Subject: housing for the control pod of a benchtop water purifier, 500 a year.

The pod stands out from a recess in the front cover and holds keypad, display and water outlet. Heights are above the bench, x from the centre, depths forward from the recess's back face. The recess is 158 mm wide, its floor at height 463.

- A steel back plate closes the pod: front face at depth 1.5, side lips at x ±74.5, top lip at height 609, screws at x ±60, height 598.5.
- Two M4 supports meet the pod's floor from inside at x ±50, depth 54, height 472.
- The ultrafilter's 16 mm collar passes up through the floor at depth 80.
- The key board, 130 x 136 mm, leans back 22.5°. Its rear face is centred at depth 83.7, height 540.8. An 86 x 68 mm display frame sits behind it.

A 60 N pull at the outlet can put 60 x 80 / 54 / 2 = 44 N on each support. Gloved users wipe the pod with 70% ethanol.

The shell must frame a leaning keypad and help hold the outlet. Moulded ABS gives the curved front, the sunk ledge and the screw bosses in one piece.

The wall is 2.5 mm and follows the recess for the keypad, but not evenly as drawn: it is 3.2 mm at the recess's sides, 3.3 mm below it and only 1.5 mm at its upper inner corner. For even cooling, the hump that the recess makes inside must become 1.5 mm narrower and move 1 mm up the keypad's slope before the tool is cut. Sides have 1° of draft. The tool opens horizontally although the keypad leans 22.5°, so the recess is shaped along that pull and leaves no undercut.

Round a window of about 110 x 116 mm runs a ledge some 10 mm wide, on which the key board is stuck. The display frame passes through the window.

Two bosses reach back to the plate. They are 7.5 mm across with a 2.7 mm pilot, so their wall is 2.4 mm, close to the shell's. Farther forward they are cored from the front, and the key board hides the openings.

The floor's holes lie across the pull and are drilled, which saves slides: two of 5.5 mm for the supports, and one of 20 mm that clears the collar by 2 mm.

CAD program (FreeCAD, mm):

```python
"""Pod shell.

x and z are the brief's x and height. y runs rearward, and the recess's back face lies at NOTCH_Y, so a depth is NOTCH_Y - y.
"""

import FreeCAD as App
import Part
from FreeCAD import Vector
from math import radians, sqrt, tan

NOTCH_Y = 84
POD_HALF, POD_Y, POD_Z, POD_TOP, POD_R, POD_EDGE = 77.5, 83, 468.5, 612, 11, 4
POD_FACE = [(-34, 466), (-9, 545), (30, 615)]
POD_WALL, MOULD_DRAFT, POD_BOSSES, BOSS_D, BOSS_DEPTH = 2.5, 1, [(x, 598.5) for x in (-60, 60)], 7.5, 13
PAD_W = 130
PAD_H = 136
PAD_TILT = 22.5
PAD_SLOPE = 18
FOIL = 0.3
BOARD = 1.6
X = Vector(1, 0, 0)
PAD = App.Placement(Vector(0, -1.5, 541.5), App.Rotation(X, 90 - PAD_TILT))
FILTER_Y = 4
COLLAR_D = 16
PILOT = 2.7
COVER_HOLE = 5.5
SHEET = 1.5
POD_SCREWS = [(x, 30) for x in (-50, 50)]
Y = Vector(0, 1, 0)
Z = Vector(0, 0, 1)


def rod(start, way, d, length):
    return Part.makeCylinder(d / 2, length, Vector(*start), way)


def plate(x0, y0, x1, y1):
    return Part.makePolygon([Vector(x0, y0), Vector(x1, y0), Vector(x1, y1), Vector(x0, y1), Vector(x0, y0)])


def rounded_plate(x0, y0, x1, y1, low, top):
    """A plate's outline with its lower and upper corners rounded to these radii"""
    a, b = low * (1 - sqrt(0.5)), top * (1 - sqrt(0.5))
    return Part.Wire([
        Part.LineSegment(Vector(x0 + low, y0), Vector(x1 - low, y0)).toShape(),
        Part.Arc(Vector(x1 - low, y0), Vector(x1 - a, y0 + a), Vector(x1, y0 + low)).toShape(),
        Part.LineSegment(Vector(x1, y0 + low), Vector(x1, y1 - top)).toShape(),
        Part.Arc(Vector(x1, y1 - top), Vector(x1 - b, y1 - b), Vector(x1 - top, y1)).toShape(),
        Part.LineSegment(Vector(x1 - top, y1), Vector(x0 + top, y1)).toShape(),
        Part.Arc(Vector(x0 + top, y1), Vector(x0 + b, y1 - b), Vector(x0, y1 - top)).toShape(),
        Part.LineSegment(Vector(x0, y1 - top), Vector(x0, y0 + low)).toShape(),
        Part.Arc(Vector(x0, y0 + low), Vector(x0 + a, y0 + a), Vector(x0 + low, y0)).toShape(),
    ])


def placed(wire, placement):
    return wire.transformed(placement.toMatrix())


def upright(y):
    """The upright plane at y, seen from the front"""
    return App.Placement(Vector(0, y, 0), App.Rotation(X, 90))


def pad_floor(depth, ahead):
    """The plane that far under the key board, drawn forward along the mould's pull."""
    return App.Placement(PAD.multVec(Vector(0, 0, -FOIL - BOARD - depth)) - Y * ahead, PAD.Rotation)


def pod_outline(inset):
    return rounded_plate(inset - POD_HALF, POD_Z + inset, POD_HALF - inset, POD_TOP - inset,
                         POD_EDGE + 3 - inset, POD_R - inset)


def pod_form(inset):
    """The solid inside the pod's outer (0) or inner (POD_WALL) face."""
    sections = []
    for y in (POD_Y, -45):
        outline = pod_outline(inset + (POD_Y - y) * tan(radians(MOULD_DRAFT)))
        sections.append(placed(outline, upright(y)))
    form = Part.makeLoft(sections, True, True)

    face = Part.Circle(*[Vector(0, y, z) for y, z in POD_FACE])
    form = form.common(Part.makeCylinder(face.Radius - inset, 2 * (POD_HALF + 1),
                                         face.Center - X * (POD_HALF + 1), X))
    front = min(form.Faces, key=lambda f: f.CenterOfMass.y)
    form = form.makeFillet(POD_EDGE - inset, front.Edges)

    sections = []
    for ahead in (0, 25):  # the keypad's recess, whose walls open along the draw
        w = PAD_W + 0.6 + 2 * inset + 2 * ahead * tan(radians(PAD_SLOPE))
        h = PAD_H + 1.6 + 2 * inset + ahead / 12
        sections.append(placed(plate(-w / 2, 0.5 - h / 2, w / 2, 0.5 + h / 2), pad_floor(inset, ahead)))
    return form.cut(Part.makeLoft(sections, True, True))


def pod_room():
    """The inside, less two ribbed bosses by which the shell's top is screwed to its back"""
    room = pod_form(POD_WALL)
    y, length = NOTCH_Y - SHEET, 65
    grow = length * tan(radians(0.6 * MOULD_DRAFT))
    for x, z in POD_BOSSES:
        boss = Part.makeCone(BOSS_D / 2, BOSS_D / 2 + grow, length, Vector(x, y, z), -Y)
        rib = Part.makeLoft([
            placed(plate(x - 0.5, z, x + 0.5, z + 13), upright(y)),
            placed(plate(x - 0.5 - grow, z, x + 0.5 + grow, z + 13 + grow), upright(y - length)),
        ], True, True)
        room = room.cut(boss.fuse(rib))
    return room.fuse([rod((x, y, z), -Y, PILOT, BOSS_DEPTH) for x, z in POD_BOSSES])


def pod_opening():
    """The window behind the key board, which is stuck on the ledge round it and hides the bosses' cores"""
    sections = []
    for ahead in (2, -5):
        w, h = PAD_W - 20 + ahead / 5, PAD_H - 20 + ahead / 5
        sections.append(placed(rounded_plate(-w / 2, -h / 2, w / 2, h / 2, 6, 6), pad_floor(0, ahead)))
    window = Part.makeLoft(sections, True, True)
    length = 50
    end_r = 2.4 + length * tan(radians(0.6 * MOULD_DRAFT))
    cores = [Part.makeCone(2.4, end_r, length, Vector(x, NOTCH_Y - SHEET - BOSS_DEPTH, z), -Y)
             for x, z in POD_BOSSES]
    return window.fuse(cores)


POD_HOLES = [((x, y, POD_Z), COVER_HOLE) for x, y in POD_SCREWS] + [((0, FILTER_Y, POD_Z), COLLAR_D + 4)]


def make_pod_shell():
    shell = pod_form(0).cut(pod_room()).cut(pod_opening())
    for at, d in POD_HOLES:
        shell = shell.cut(rod(at, Z, d, 2 * POD_WALL))
    return shell.removeSplitter()


result = make_pod_shell()
Part.show(result)
```
